- One of two parallel rods, 23 mm apart, that keep the tool plate of a small air cylinder from twisting. 20,000 a year.
- Datum: the rod's front end, bearing on the plate. Lengths run rearward.
- Bush: oil-filled bronze, bore 6.00 to 6.02 mm, from 1.7 to 11.7 when retracted. The rod moves 5.2 forward from there.
- Twist from play: at most 0.2° either way.
- A mounting hole crosses the path at 15.05. The rod can overrun rearward by 0.7 at a hard stop.
- An M4 × 8 screw comes through the plate and reaches 6.7. While it is tightened the rod must be held from behind, through a 4 mm passage.
- Load: about 7 N sideways at the bush mouth.
- Indoors, -10 to +60 °C.

Twist depends on the clearance in the bush. Ground to 5.970 to 5.978 mm, the rod has 0.022 to 0.05 mm of play, and 0.05 over 23 mm is 0.125°. Stainless 303 turns and taps easily and needs no coating that would alter the ground size.

The length is 13.9 mm. That leaves 1.15 mm to the mounting hole, more than the 0.7 mm overrun, and keeps 7 mm of rod in the bush at full stroke.

The M4 thread begins below a counterbore 2.5 mm deep. The screw can stretch over that length, so it stays tight, and still has 4.2 mm of engagement. About 0.9 mm of wall remains around the counterbore.

The rear end has a 3.05 mm hexagon socket for a 3 mm key, which fits through the passage. Its pilot hole runs into the tapped hole, giving the broaching chips a way out.

CAD program (CadQuery, mm):

```python
"""Guide rod. Tapped end on z = 0; the pilot of the key socket runs into the tapped hole, and gives the chips a way out."""

from math import cos, radians, tan
import cadquery as cq

RUNNING = 0.03
M2_5, M3, M4 = 2.5, 3, 4
CORE = {M2_5: 2.05, M3: 2.5, M4: 3.3}
DRILL_POINT = 140
GUIDE_D = 6
BREAK = 0.1  # small edges
GUIDE_L, GUIDE_NOSE = 13.9, 0.15  # clears the mounting hole, even with the 0.7 overrun at a hard stop
GUIDE_TAPPING = (M4, 4.2, 2.5, 8.2, 9.5)  # thread; counterbore and its depth; depth tapped and drilled
ROD_CHAMFER = 0.3
GUIDE_KEY = 3.05
KEY_DEPTH = 2.5
KEY_PILOT = 0.05


def half_section(*points):
    """Half the section of a round piece or bore, from (diameter, z) corners."""
    return cq.Workplane("XZ").polyline([(d / 2, z) for d, z in points]).close()


def cone(small, large, angle):
    """The length of a cone between two diameters, at an angle from its axis."""
    return (large - small) / 2 / tan(radians(angle))


def tapped_end(thread, bore, bore_depth, tapped, drilled):
    """Corners of a counterbored, tapped hole in the end z = 0, from the drill's point out to the mouth."""
    core, point = CORE[thread], DRILL_POINT / 2
    return [(0, drilled + cone(0, core, point)), (core, drilled), (core, tapped), (thread, tapped),
            (thread, bore_depth + cone(thread, bore, point)), (bore, bore_depth), (bore, BREAK / 2), (bore + BREAK, 0)]


def key_socket(key, pilot_depth):
    """A hexagon socket below z = 0, with its countersink and its pilot hole."""
    pilot, mouth = key + KEY_PILOT, key + 2 * ROD_CHAMFER
    hexagon = cq.Workplane("XY").polygon(6, key / cos(radians(30))).extrude(-KEY_DEPTH)
    return (
        half_section((0, 0), (mouth, 0), (pilot, (pilot - mouth) / 2), (pilot, -pilot_depth),
                     (0, -pilot_depth - cone(0, pilot, DRILL_POINT / 2)))
        .revolve(360, (0, 0, 0), (0, 1, 0))
        .union(hexagon)
    )


d = GUIDE_D - RUNNING
socket = key_socket(GUIDE_KEY, GUIDE_L / 2)
rod = (
    half_section(
        *tapped_end(*GUIDE_TAPPING), (d - 2 * GUIDE_NOSE, 0), (d, GUIDE_NOSE),
        (d, GUIDE_L - ROD_CHAMFER), (d - 2 * ROD_CHAMFER, GUIDE_L), (0, GUIDE_L))
    .revolve(360, (0, 0, 0), (0, 1, 0))
    .cut(socket.translate((0, 0, GUIDE_L)))
)

result = rod
```
